On top of a measuring machine's vertical ram, one part has to take the lift of the balance cylinder and the moving end of a small cable chain. Datum: the ram's axis and its top face.

The ram is 60 square with a 50 bore, and has M5 threads at ±22 both ways. The probe head's lead comes up through the bore and must pass. The cylinder's rod, M6, stands 52 to the left and pushes up with 80 N; it is adjusted and locked by a nut on each side. The chain's end bracket bolts to an upright face 34.5 ahead of the axis, with two M4 screws, 37 and 71 to the right and 6 above the ram's top. Chain and leads pull with about 10 N.

The hood's inner sides are 86 from the axis, but only 83.7 in its crown, which the ram's top enters at the upper end of its travel. All of it rides up and down with the ram, so keep it light. We need 60 a year.

A single flat plate reaches all three places. It is milled from 6061 and held by four M5 screws in the ram's top.

The thickness comes from the chain. Its M4 threads enter the front edge 6 mm up, so a 12 mm plate puts them in the middle with 4 mm of metal above and below. Strength asks for far less: the cylinder's 80 N acts 22 mm outside the ram, 1.8 N m, and stresses the arm by about 1 MPa at the ram's edge.

To the left the plate tapers toward the rod's 6.6 mm hole, since the moment falls to nothing there. To the right only a bar 16 mm deep goes on to 77 mm, enough for threads 10 mm deep; its end stays 9 mm inside the hood's sides, and 6.7 mm inside those of the crown. A 25 mm hole in the middle lets the head's lead through.

CAD program (CadQuery, mm):

```python
"""Ram bracket. On the ram's top: the cylinder lifts it on the left, the chain hangs from it on the right."""

import cadquery as cq

PITCH = {2: 0.4, 3: 0.5, 4: 0.7, 5: 0.8, 6: 1, 8: 1.25, 10: 1.5, 12: 1.75, 16: 2, 20: 2.5}
TAP_DRILL = {3: 2.5, 4: 3.3, 5: 4.2, 6: 5, 8: 6.8, 10: 8.5, 20: 17.5}
CLEAR = {3: 3.4, 4: 4.5, 5: 5.5, 6: 6.6, 8: 9, 10: 11, 16: 18}
CHAIN_SIDE = 2.5
RAM_HALF, RAM_TOP, RAM_BOLT = 30, 460, 22
STAY_TOP = 413
RAM_BRACKET_T = 12
CYLINDER_X = -52
Z_CHAIN_BEND, Z_CHAIN_LOOP, Z_CHAIN_BACK, Z_CHAIN_GRIP, Z_CHAIN_EARS = 25, 473, 532, 6, 17
Z_CHAIN_AT = (54, 18, STAY_TOP)

h, t = RAM_HALF, RAM_BRACKET_T
face = Z_CHAIN_AT[1] - CHAIN_SIDE - 2 * Z_CHAIN_BEND
ear_z = Z_CHAIN_AT[2] + Z_CHAIN_BACK - Z_CHAIN_LOOP - Z_CHAIN_GRIP - RAM_TOP
ears = [(Z_CHAIN_AT[0] - Z_CHAIN_EARS, ear_z), (Z_CHAIN_AT[0] + Z_CHAIN_EARS, ear_z)]

# Corners (x, y, radius)
corners = [
    (CYLINDER_X - 12, -12, 8),
    (-h, face, 0),
    (77, face, 0),
    (77, face + 16, 3),
    (h, face + 16, 7),
    (h, h, 5),
    (-h, h, 0),
    (CYLINDER_X - 12, 12, 8),
]

bracket = cq.Workplane("XY").polyline([(x, y) for x, y, r in corners]).close().extrude(t)
for x, y, r in corners:
    if r:
        bracket = bracket.edges(cq.selectors.NearestToPointSelector((x, y, t / 2))).fillet(r)

bracket = (
    bracket.faces(">Z").workplane(origin=(0, 0, 0))
    .pushPoints([(0, 0)]).hole(25)
    .rarray(2 * RAM_BOLT, 2 * RAM_BOLT, 2, 2).hole(CLEAR[5])
    .pushPoints([(CYLINDER_X, 0)]).hole(CLEAR[6])
)

# Blind threads, drilled two pitches deeper
front = cq.Workplane("XZ", origin=(0, face, 0))
bracket = (
    bracket.copyWorkplane(front)
    .pushPoints(ears).hole(4, 10)
    .pushPoints(ears).hole(TAP_DRILL[4], 10 + 2 * PITCH[4])
)

result = bracket
```
